- Needed: 200 a year, for the underside of a 3 mm sheet deck.
- It anchors one foot screw of a tall column that stands on the deck.
- Datum: the rear edge of the bar along the deck's front. The bar along the back begins 358 mm behind it.
- The M8 screw comes down through the sheet 294 mm behind the datum and reaches 11 mm below the sheet.
- The deck's rim hangs 15 mm below the sheet; nothing should hang lower.
- Load: a wire that jams high on the column pulls this screw up with about 570 N.
- Indoors, sometimes damp.

In 3 mm of sheet an M8 thread gets little more than two turns and may strip when the screw is tightened. A small block would pull on one spot of the sheet. A bar over the full 358 mm spreads the pull along the deck and butts against the bars at both ends.

I use S235 flat bar, 40 x 15 mm. The thickness stays level with the rim and leaves 4 mm of thread beyond the screw's end. Held only at its ends, the bar sees 570 x 294 x 64 / 358 = 30 Nm; through the 8 mm hole that is 25 MPa.

It needs one tapped hole, on its centre line. It is sawn, drilled and tapped in a jig, welded under the deck and powder coated with it.

CAD program (OpenSCAD, mm):

```openscad
// Cross bar.

$fn = 96;

DECK_W = 550;
BAR_T = 15;  // flat bars welded under the pan
BAR_W = 90;
BAR_GAP = 6;
CROSS_BAR_W = 40;
COLUMN_X = 36;
COLUMN_W = 195;
FOOT_EAR = 22;
FOOT_SCREWS_Y = [390, 505];
COLUMN_RIGHT = COLUMN_X + COLUMN_W;

y0 = BAR_GAP + BAR_W;
length = CROSS_BAR_W;
width = DECK_W - 2 * (BAR_GAP + BAR_W);
x0 = COLUMN_RIGHT + FOOT_EAR / 2 - CROSS_BAR_W / 2;

eps = 0.01;

difference() {
    cube([length, width, BAR_T]);

    // only the front screw of the column's foot lands on this bar
    translate([COLUMN_RIGHT + FOOT_EAR / 2 - x0, FOOT_SCREWS_Y[0] - y0, -eps])
        cylinder(d = 8, h = BAR_T + 2 * eps);
}
```
